A mower's blade hangs below its engine, and this part joins the two. Heights are from the blade's top face.

The crankshaft comes down from above: 25 mm diameter, tip at 57 mm, with a key 8 mm wide standing 3 mm proud, and an M10 thread in its end. A pulley on the same shaft has its underside at 107 mm and must be clamped by your part. At 92 to 94 mm you pass through a 50 mm hole in a fixed cover.

One M10 bolt from below pulls the blade up, through a steel plug 36 mm across and 10 mm thick that is pressed into your lower end. Two 5 mm spring pins, 24 mm from the axis, drive the blade and enter you by 16 mm.

The engine gives 15 N m. In a stump strike the pins give way at about 420 N m. Speed 2,800 rpm; wet grass. 400 a year.

The hub is a thick sleeve 107 mm long, which fills the space from blade to pulley so that one bolt clamps everything. It is turned from C45 and zinc-plated.

The stump strike decides the steel. At 420 N m the key presses on its groove with about 31 kN over 130 mm², or 240 MPa, which C45 stands.

The body is 44 mm across and clears the cover's hole by 3 mm all round. The foot grows to 60 mm, to seat the blade and leave 3.5 mm of steel on both sides of the pin holes. A 45° cone joins the two.

The 25 mm bore grips the shaft over about 50 mm. Below that it opens to 30 mm, which leaves the broach little to cut there. The mouth is bored to 36 mm for the plug. The pin holes are drilled blind, 17 mm deep.

The model, in build123d:

```python
"""Blade hub. Stands on the blade; the crankshaft enters from the top"""

from build123d import *

SHAFT_D = 25
KEY_W = 8
KEYWAY = 3.3
DECK_Z = 231
STAND_H = 40
ENGINE_Z = DECK_Z + STAND_H
PULLEY_W = 20
PULLEY_Z = ENGINE_Z - 20
CUT_Z = 130
BLADE_T = 4
BLADE_HUB_L = PULLEY_Z - PULLEY_W / 2 - CUT_Z - BLADE_T
BLADE_HUB_D, BLADE_FOOT_D, BLADE_FOOT_L, BLADE_RELIEF_D, BLADE_RELIEF_L = 44, 60, 22, 30, 52
HUB_PLUG_D = 36
HUB_PLUG_L = 10
DRIVE_PIN_D, DRIVE_PIN_R, DRIVE_PIN_SUNK = 5, 24, 16
DOWN = (Align.CENTER, Align.CENTER, Align.MAX)


def outline(*corners):
    """A sketch through corners (x, y), or (x, y, radius) where they are rounded."""
    if sum(a[0] * b[1] - a[1] * b[0] for a, b in zip(corners, corners[1:] + corners[:1])) < 0:
        corners = corners[::-1]
    with BuildSketch() as shape:
        Polygon(*[corner[:2] for corner in corners], align=None)
        for x, y, radius in (corner for corner in corners if len(corner) == 3):
            fillet(shape.vertices().sort_by_distance((x, y, 0))[0], radius)
    return shape.sketch


def facing(point, way, x_dir=None):
    """The place at a point whose z axis runs along way."""
    return Plane(origin=point, x_dir=x_dir or ((0, 1, 0) if abs(way[0]) > 0.9 else (1, 0, 0)), z_dir=way).location


def blind_hole(d, depth):
    """What a twist drill takes away, down from z = 0."""
    with BuildPart() as hole:
        Cylinder(d / 2, depth, align=DOWN)
        with Locations((0, 0, -depth)):
            Cone(0, d / 2, 0.3 * d, align=DOWN)
    return hole.part


def keyway(bore, width, depth):
    """Section of a hub's keyway, toward +x."""
    return outline((0, -width / 2), (bore / 2 + depth, -width / 2), (bore / 2 + depth, width / 2), (0, width / 2))


body, foot, bore, relief, plug = BLADE_HUB_D / 2, BLADE_FOOT_D / 2, SHAFT_D / 2, BLADE_RELIEF_D / 2, HUB_PLUG_D / 2
with BuildPart() as hub:
    with BuildSketch(Plane.XZ):
        add(outline((relief, HUB_PLUG_L), (plug, HUB_PLUG_L), (plug, 0.5), (plug + 0.5, 0), (foot - 1, 0), (foot, 1), (foot, BLADE_FOOT_L), (body, BLADE_FOOT_L + foot - body), (body, BLADE_HUB_L - 1), (body - 1, BLADE_HUB_L),
                    (bore + 0.5, BLADE_HUB_L), (bore, BLADE_HUB_L - 0.5), (bore, BLADE_RELIEF_L + relief - bore), (relief, BLADE_RELIEF_L)))
    revolve(axis=Axis.Z)
    with BuildSketch():
        add(keyway(SHAFT_D, KEY_W, KEYWAY))
    extrude(amount=BLADE_HUB_L, mode=Mode.SUBTRACT)
    with Locations(*[facing((0, end * DRIVE_PIN_R, 0), (0, 0, -1)) for end in (-1, 1)]):
        add(blind_hole(DRIVE_PIN_D, DRIVE_PIN_SUNK + 1), mode=Mode.SUBTRACT)

result = hub.part
```
